At the elbow and the head of a desk lamp, one half of each joint takes the clamping screw's thread. That is two a lamp, 3,000 a year, among 9,000 joint halves that share one outline. Measure from the pivot axis and the parting plane.

- A 13 mm tube, threaded M13 x 1, enters a neck in the parting plane by 7 mm. Its end is 18.5 mm from the pivot.
- The opposite half has 64 pointed face teeth, 60 degrees, between 22 and 25.6 mm diameter, and a neck 15 mm wide in the same plane. Only the teeth may touch when tight.
- An M6 screw reaches 9.8 mm past the parting plane and pulls with 1.1 kN.
- Two 2.4 mm leads come from the tube in a bought oval bush, 6.4 x 4 mm. They go round the screw and out by the other neck.

The joint must turn at least 90 degrees each way, yet never wind the leads up. It holds 5 N m when set.

I forge this half hot in brass CW617N. The die is shared by 9,000 halves a year, and the parting line runs through the neck's axis. Teeth, threads and chamber are machined, then the piece is nickel plated.

Here the leads must follow a wide swing, so the chamber is a full ring round the boss, 21 mm outside, 11 mm inside and 6.5 mm deep. The boss shields them from the screw's thread. They enter by an oval passage below the teeth.

The neck is a full round, cut back to 15 mm from the pivot so that the other half's rim can pass. The two necks meet at 120 degrees each way, which gives the travel and stops the winding without another piece.

The boss lies 0.25 mm below the parting plane and the rim 0.15 mm, so the teeth take all the squeeze. A bead of 17.5 mm thickens the neck round its thread.

The part in CadQuery (millimetres):

```python
"""Rear half."""

from math import asin, degrees, radians, tan
import cadquery as cq

teeth = 64
tooth = 360 / teeth
knuckle_d, knuckle_h, band_h, flat_d, forge_draft = 29, 11, 3, 17, 4
cap_d, cap_at, cap_step = 22, 9, 0.8  # the raised ring round the wing screw
neck_d, neck_length, lip_d = 15, 25.5, 16
bead_d, bead_at, bead_w, bead_root_d = 17.5, 22, 3, 16.5  # the neck swells straight to the bead, which leaves wall round its thread
rim_gap, neck_relief = 0.3, 0.5
chamber_d, chamber_depth, boss_d, boss_relief = 21, 6.5, 11, 0.25
teeth_bore, teeth_d, tooth_angle, tooth_crest = 22, 25.6, 60, 0.55  # pointed face teeth, which cannot land crest on crest
neck_thread = 13
pitch = 1
neck_thread_depth = 8.5
neck_bore, neck_floor = neck_thread - pitch, 15.5
passage_w, passage_h, passage_z, passage_end = 6.4, 4, -3.4, 9.5  # a closed oval takes the leads under rim and teeth
pivot_thread = 6
gap_ends = teeth_bore / 2 - 0.1, teeth_d / 2 + 0.1
gap_slope = degrees(asin(tan(radians(tooth / 4)) / tan(radians(tooth_angle / 2))))  # the roots aim at the centre, so the flanks bear all along


def knuckle_forging():
    """The dome and beaded neck that all halves share."""
    r = knuckle_d / 2
    dome = (
        cq.Workplane("XZ")
        .moveTo(cap_d / 2 + 0.2, -cap_at)
        .lineTo(cap_d / 2, -cap_at - cap_step)
        .lineTo(flat_d / 2, -knuckle_h)
        .lineTo(0, -knuckle_h)
        .lineTo(0, 0)
        .lineTo(r, 0)
        .lineTo(r - band_h * tan(radians(forge_draft)), -band_h)
        .tangentArcPoint((cap_d / 2 + 0.2, -cap_at), relative=False)
        .close()
        .revolve(360, (0, 0), (0, 1))
    )
    neck = (
        cq.Workplane("XY")
        .moveTo(bead_at + bead_w / 2, lip_d / 2)
        .lineTo(neck_length, lip_d / 2)
        .lineTo(neck_length, 0)
        .lineTo(boss_d / 2 - 2, 0)
        .lineTo(boss_d / 2, neck_d / 2)
        .lineTo(r - 1, neck_d / 2)
        .lineTo(bead_at - bead_w / 2, bead_root_d / 2)
        .threePointArc((bead_at, bead_d / 2), (bead_at + bead_w / 2, lip_d / 2))
        .close()
        .revolve(360, (0, 0), (1, 0))
    )
    return dome.union(neck)


def tooth_gap():  # a vee along +x, with the cutter's round ends
    w, (start, end) = tan(radians(tooth_angle / 2)), gap_ends
    round_end = cq.Solid.makeCone(0, w, 1, angleDegrees=180)
    return (
        cq.Workplane("YZ", origin=(start, 0, 0))
        .polyline([(0, 0), (w, 1), (-w, 1)])
        .close()
        .extrude(end - start)
        .union(cq.Workplane(obj=round_end.moved(cq.Location((start, 0, 0), (0, 0, 90)))))
        .union(cq.Workplane(obj=round_end.moved(cq.Location((end, 0, 0), (0, 0, -90)))))
        .rotate((0, 0, 0), (0, 1, 0), gap_slope)
    )


def knuckle_half():
    """All but the chamber and the pivot's hole."""
    # the rim, which hides the teeth, and room in the neck for the other half
    rim = cq.Workplane("XY", origin=(0, 0, -rim_gap / 2)).circle(knuckle_d / 2 + neck_relief).extrude(knuckle_h)
    crown = cq.Workplane("XY", origin=(0, 0, tooth_crest)).circle(teeth_d / 2).extrude(-band_h)
    # the bosses stand clear, and a smooth lip keeps the leads off the teeth
    relief = cq.Workplane("XY", origin=(0, 0, -boss_relief)).circle(teeth_bore / 2).extrude(knuckle_h)

    # a quarter tooth off the neck, so that like halves mesh in a straight line
    gap = tooth_gap().val()
    gaps = cq.Workplane("XY").newObject(
        [gap.rotate(cq.Vector(0, 0, 0), cq.Vector(0, 0, 1), tooth / 4 + i * tooth) for i in range(teeth)]
    )

    neck_end = (neck_length, 0, 0)
    thread = cq.Workplane("YZ", origin=neck_end).circle(neck_thread / 2).extrude(-neck_thread_depth)
    bore = cq.Workplane("YZ", origin=neck_end).circle(neck_bore / 2).extrude(neck_floor - neck_length)
    passage = (
        cq.Workplane("YZ", origin=(neck_floor, 0, passage_z))
        .slot2D(passage_w, passage_h)
        .extrude(passage_end - neck_floor)
    )
    return (
        knuckle_forging()
        .cut(rim)
        .union(crown)
        .cut(relief)
        .cut(gaps)
        .cut(thread)
        .cut(bore)
        .cut(passage)
    )


hole = pivot_thread

# the leads' chamber round the centre boss
chamber = cq.Workplane("XY").circle(chamber_d / 2).circle(boss_d / 2).extrude(-chamber_depth)
pivot = cq.Workplane("XY").circle(hole / 2).extrude(2 * knuckle_h, both=True)

result = knuckle_half().cut(chamber).cut(pivot)
```
